An oil pump for a vacuum pump needs its open face closed. The pump body is 68 mm wide and reaches from 28 mm below the shaft to 32 mm above it, with 6 mm corner radii; a 21 mm pocket with a rotating blade, and several oil slots, one of which runs out through the side, lie open in that face at up to 2.8 bar. The blade has 0.1 mm of end clearance, which the closure must not spoil. M4×25 screws go through this part and the 16 mm body into a plate behind, at −27 and 13 mm across and −20 and 24 mm up from the shaft. It works in mineral oil at up to 80 °C, and we make 3,000 pumps a year.

One oil slot runs out through the side, so the cover takes the body's full outline, 68 × 60 mm with 6 mm corners. It is a flat blank, laser cut from 3 mm DC01 sheet and tumbled to take off the burr. Oil protects it in service, so it needs no plating.

The pocket pushes with 0.28 N/mm² × 346 mm² = 97 N, about 24 N a screw. Between the screws, 40 to 44 mm apart, 3 mm of steel bends by about 0.01 mm, far below the blade's 0.1 mm. The screws keep 6 mm of thread in the plate: 25 − 3 − 16.

The four holes are 4.5 mm. Nothing turns in the cover, so it needs no dowels, and the screws place it well enough.

The model, in build123d:

```python
"""Oil pump cover."""

from build123d import *

CLEAR = {3: 3.4, 4: 4.5, 5: 5.5, 6: 6.6, 8: 9}


def square(half_x, half_y, x=0, y=0):
    return [(x + i * half_x, y + j * half_y) for i, j in ((-1, -1), (1, -1), (1, 1), (-1, 1))]


OILER_W = 68
OILER_Z = (-28, 32)
OILER_R = 6
OILER_COVER_T = 3
OILER_SCREWS = square(20, 22, x=-7, y=2)
OILER_SIZE, OILER_MID = (OILER_W, OILER_Z[1] - OILER_Z[0]), sum(OILER_Z) / 2

with BuildPart() as cover:
    with BuildSketch():
        with Locations((0, OILER_MID)):
            RectangleRounded(*OILER_SIZE, OILER_R)
        with Locations(*OILER_SCREWS):
            Circle(CLEAR[4] / 2, mode=Mode.SUBTRACT)
    extrude(amount=OILER_COVER_T)

result = cover.part
```
